A two-wheeled dog toy drives by pushing against its own hanging body, and this part is the weight that makes that work. It should give about 8 mN·m of righting torque with its weight level with the axle. It also joins the two drives. 50,000 a year, safe around dogs.

Origin: toy's middle on the wheel axis, x right, z up, front at −y. The motors, 20.1 mm across and 15.1 over flats, lie at z = −4 from |x| = 4.5 to 29.5. Leave space between them for slack leads. Each gearbox has a lid whose inner face is at |x| = 43. Its tongue, 7 mm wide and 1.4 thick, has a 2.3 mm hole at z = −12. The gearboxes' undersides are at z = −8.4, and a circuit board at y = −10.7 reaches down to −9.5.

The shell around it has an inside radius of 15.5 on the left. On the right it flares from the middle to 19.7 at x = 38. It has a front flat at y = −14.4 and ends at |x| = 47.2. Expect parcel drops from 1 m.

Torque is weight times depth, so the part fills whatever the shell leaves below the motors, with 0.15 mm of clearance. That is an awkward shape with two motor beds and a flare at one end. Die-cast zinc makes it in one shot, is dense, and contains almost no lead. Swallowed zinc is poisonous to dogs, though, so the part must stay shut inside the core.

I estimate 69 g with its centre roughly 12.7 mm down: 0.069 × 9.81 × 12.7 = 8.6 mN·m. The first castings should be weighed.

The motor beds clear the cans by 0.1 mm. Between them the floor lies at z = −9.4, as a well for the leads. Two slots core out the thick right end.

At each end a notch 7.1 mm wide takes the lid's tongue, so the screw only clamps. The notch's floor is a square face at |x| = 43, which sets the drive straight. Slides cast it, and a jig guides the drilling for an M2 thread 4.3 mm deep. The screws' hold in a drop is to be tested.

The part in build123d (millimetres):

```python
"""Keel."""

from build123d import *

TOP = (Align.CENTER, Align.CENTER, Align.MAX)
DRAFT = 1
CORNER_R = 0.4
MOUTH_X = 38
CORE_R, FLARE_R, CORE_WALL, CORE_HALF, CORE_END_WALL = 17, 21.2, 1.5, 48.5, 1.3
CORE_FLAT, CORE_FLAT_WALL, CORE_LEAD = 15.6, 1.2, (1.4, 0.8)
MOTOR_X, MOTOR_Z, MOTOR_ROOM = 29.5, -4, 0.35
MOTOR_D = 20.1
MOTOR_FLATS = 15.1
MOTOR_L = 25
CASE_BOTTOM = 8.4
CASE_H = 13.5
LID_TONGUE_W = 7
KEEL_CLEAR, KEEL_WING, KEEL_FRONT, KEEL_GAP = 0.15, -10.1, 10.1, 0.1
KEEL_WELL, KEEL_SCREW_Z, KEEL_DRAFT = -9.4, -12, 3
KEEL_SLOT_X, KEEL_SLOT_Y, KEEL_SLOT = 36.5, 3.6, (9, 2.2, 5)  # two slots core out the thick end
M2_SCREW = (2, 5, 4, 1.6)
M2_DRILL = 1.6
M2_THREAD = 4.3
M2_DEPTH = 5.2
MOTOR_NOTCH = (-4, 4, -3.2)
LID_X = MOTOR_X + CASE_H
KEEL_DECK = -CASE_BOTTOM
KEEL_HALF = CORE_HALF - CORE_END_WALL - 2 * KEEL_CLEAR
KEEL_FLAT = CORE_FLAT - CORE_FLAT_WALL - 2 * KEEL_CLEAR
MOTOR_AT = (0, MOTOR_Z)


def tapped_m2():
    """A blind M2 hole, down from the present places."""
    Cylinder(M2_SCREW[0] / 2, M2_THREAD, align=TOP, mode=Mode.SUBTRACT)
    Cylinder(M2_DRILL / 2, M2_DEPTH, align=TOP, mode=Mode.SUBTRACT)


def core_outline(inset=0, right=1, lead=False):
    """Half the core's length section, drawn in by inset. right is the sign of X at the toy's right end."""
    end, radius, flare = CORE_HALF + 1, CORE_R - inset, FLARE_R - inset
    with BuildSketch(mode=Mode.PRIVATE) as outline:
        with BuildLine():
            TangentArc((0, radius), (right * MOUTH_X, flare), tangent=(right, 0))
            left = [(-end, radius - CORE_LEAD[1] * (1 + 1 / CORE_LEAD[0])), (CORE_LEAD[0] - CORE_HALF, radius)] if lead else [(-end, radius)]
            Polyline(*[(right * x, r) for x, r in ((MOUTH_X, flare), (end, flare), (end, 0), (-end, 0), *left, (0, radius))])
        make_face()
    return outline.sketch


def core_form(inset=0, right=1, lead=False):
    with BuildPart() as form:
        revolve(core_outline(inset, right, lead), Axis.X)
    return form.part


def keel_notch(side):
    """The room for a lid's tongue; its floor is the square seat of the drive."""
    with BuildPart() as notch:
        with BuildSketch(Plane(origin=(side * LID_X, 0, KEEL_SCREW_Z), x_dir=(0, 1, 0), z_dir=(side, 0, 0))):
            RectangleRounded(LID_TONGUE_W + KEEL_GAP, 2 * (KEEL_DECK - KEEL_SCREW_Z + CORNER_R + KEEL_GAP), CORNER_R)
        extrude(amount=CORE_R + CORE_R, taper=-KEEL_DRAFT)
    return notch.part


def keel_blank():
    """The keel before its holes are drilled: it carries the drives, and its low mass is what they push against."""
    rear_face = MOTOR_X - MOTOR_L - MOTOR_ROOM
    with BuildPart() as keel:
        with BuildSketch(Plane.XY.offset(KEEL_WING)):
            with Locations((0, -KEEL_FLAT)):
                Rectangle(2 * KEEL_HALF, 3 * CORE_R, align=(Align.CENTER, Align.MIN))
        extrude(amount=-CORE_R, taper=DRAFT)
        add(core_form(CORE_WALL + KEEL_CLEAR), mode=Mode.INTERSECT)
        with BuildSketch(Plane.XY.offset(KEEL_WING)):
            Rectangle(2 * KEEL_HALF, 2 * KEEL_FRONT)
        extrude(amount=KEEL_DECK - KEEL_WING, taper=KEEL_DRAFT)
        with BuildPart(mode=Mode.SUBTRACT) as beds:
            with BuildSketch(Plane.YZ):
                with Locations(MOTOR_AT):
                    Circle(MOTOR_D / 2 + KEEL_GAP)
                    Rectangle(MOTOR_D + 1, MOTOR_FLATS + 2 * KEEL_GAP, mode=Mode.INTERSECT)
            extrude(amount=MOTOR_X + MOTOR_ROOM, both=True)
            with BuildSketch(Plane.XY.offset(MOTOR_Z - MOTOR_FLATS / 2 - KEEL_GAP)):
                Rectangle(2 * rear_face, 4 * CORE_R)
            extrude(amount=KEEL_WELL - MOTOR_Z + MOTOR_FLATS / 2 + KEEL_GAP, taper=KEEL_DRAFT, mode=Mode.SUBTRACT)
            fillet(beds.edges().group_by(Axis.Z)[0].filter_by(Axis.Y), CORNER_R)
        # a well between the motors, for the slack of their leads
        with BuildSketch(Plane.XY.offset(KEEL_WELL)):
            Rectangle(2 * MOTOR_NOTCH[1], 4 * CORE_R)
        extrude(amount=CORE_R, taper=-KEEL_DRAFT, mode=Mode.SUBTRACT)
        with BuildSketch(Plane.XY.offset(KEEL_DECK)):
            with Locations((KEEL_SLOT_X, -KEEL_SLOT_Y), (KEEL_SLOT_X, KEEL_SLOT_Y)):
                SlotOverall(*KEEL_SLOT[:2])
        extrude(amount=-KEEL_SLOT[2], taper=KEEL_DRAFT, mode=Mode.SUBTRACT)
        for side in (-1, 1):
            add(keel_notch(side), mode=Mode.SUBTRACT)
    return keel.part


with BuildPart() as keel:
    add(keel_blank())
    with Locations(*[Location((side * LID_X, 0, KEEL_SCREW_Z), (0, side * 90, 0)) for side in (-1, 1)]):
        tapped_m2()

result = keel.part
```
